- Carries one signal from a chip pad to a plated board hole, in a test socket with neighbours 0.4 mm away at the tip.
- Datum: distances run outward from the tip; z 0 is the housing's top; mm.
- Tip: free at z −1.65, pushed to −1.95 by the chip. It stands in a slot 0.17 wide that runs from 0.28 inward to 0.24 outward. Sideways wipe must stay under 0.1.
- Force on the pad: 0.1 to 0.2 N when new.
- Room above, with the chip pressed: a ceiling at z −2.95 out to 2.0, then at −1.45 from 2.1 to 5.5.
- Housing: slot 0.15 wide, from 2.3 to 7.15, floor at z −8.2. Below the floor, 0.6 holes at 4.6 (open to the board) and at 6.6 (for fixing).
- Board: 1.6 thick, top at z −10.3, hole 0.5.
- −40 to 150 °C, 4,000 loadings, 240,000 a year.

A 0.15 mm slot and 0.4 mm pitch leave room only for a thin flat blade, so the spring must bend in the blade's own plane. At 240,000 a year it is stamped from 0.13 mm beryllium copper strip and plated with gold.

The arm runs low under the first ceiling, then arches up to z −1.6 under the second. With its root level with the tip, the wipe is an estimated 0.06 mm. Arm and upright together give 2.2 mm/N, so 0.3 mm of travel makes 0.135 N. Stress in the arm is about 310 MPa, and some 15 % more inside the bend, against a yield near 750.

The heel fills the housing slot and ends in a flat shoulder. The press pushes there, straight above a barbed stem 0.72 mm wide that grips its 0.6 mm hole. The tail is 0.3 mm wide, tapers at its end and stands 0.8 mm out below the board for soldering.

The part in build123d (millimetres):

```python
"""Outer contact."""

from build123d import *

SEAT_Z = -1.6
BOTTOM_Z = -10.3
SHELF_Z = -3.15
GROOVE_Z = -8.2
STRIP = 0.13
REACH = 7.1
TIP_Z, TIP_W, HEEL_Z = SEAT_Z - 0.05, 0.2, SHELF_Z - 0.2
KNEE_Z, ARCH_Z, ARCH, ARM_W, SPINE, FOOT_W = -3.05, -1.6, (2.2, 3), (0.26, 0.3), (5.1, 5.45), 0.9
TAILS, TAIL_W, TAIL_Z = (4.6, 3.1), 0.3, -12.7  # staggered, for a 1.6 mm board
TOE, STEM, STEM_HOLE, STEM_BITE, STEM_L = TAILS[1] - 0.7, REACH - 0.5, 0.6, 0.06, 1.5


def contact_edges(tail):
    """The blade's corners as (along, z, radius): from the knee to the tail, on to the heel, and back over the tip."""
    post, foot_z = TIP_W / 2, GROOVE_Z + FOOT_W
    (low, high), (root, back), (thin, thick) = ARCH, SPINE, ARM_W
    neck, barb = STEM_HOLE / 2 - 0.05, STEM_HOLE / 2 + STEM_BITE
    pin = [(neck, GROOVE_Z), (neck, GROOVE_Z - STEM_L), (TAIL_W / 2, BOTTOM_Z + 0.2), (TAIL_W / 2, TAIL_Z + 0.3), (post, TAIL_Z)]
    stem = [(neck, GROOVE_Z), (neck, GROOVE_Z - 0.4), (barb, GROOVE_Z - 0.45), (STEM_HOLE / 2, GROOVE_Z - 0.8),
            (STEM_HOLE / 2, GROOVE_Z - 1.2), (TAIL_W / 2, GROOVE_Z - STEM_L)]
    inner = [(-post, KNEE_Z - thin, 0.3), (low + thin / 2, KNEE_Z - thin, 0.6), (high + thick / 2, ARCH_Z - thick, 0.5),
             (root, ARCH_Z - thick, 0.6), (root, foot_z, 0.5), (TOE, foot_z, 0.3), (TOE, GROOVE_Z, 0.2),
             *[(tail - w, z, 0) for w, z in pin]]
    outer = [*[(tail + w, z, 0) for w, z in reversed(pin)], *[(STEM - w, z, 0) for w, z in stem],
             *[(STEM + w, z, 0) for w, z in reversed(stem)], (REACH, GROOVE_Z, 0.1), (REACH, HEEL_Z, 0)]
    upper = [(back, HEEL_Z, 0.2), (back, ARCH_Z, 0.9), (high, ARCH_Z, 0.8), (low, KNEE_Z, 0.3), (post, KNEE_Z, 0.1),
             (post, TIP_Z, STRIP / 2), (-post, TIP_Z, STRIP / 2)]
    return inner, outer, upper


def make_contact(tail):  # pressed in by the shoulder of its heel, straight over the barbed stem
    corners = sum(contact_edges(tail), [])
    with BuildPart() as contact:
        with BuildSketch(Plane.XZ) as blade:
            Polygon(*[corner[:2] for corner in corners], align=None)
            for x, z, radius in corners:
                if radius:
                    fillet(blade.vertices().sort_by_distance((x, z))[0], radius)
        extrude(amount=STRIP / 2, both=True)
    return contact.part


outer_contact, inner_contact = (make_contact(tail) for tail in TAILS)

result = outer_contact
```
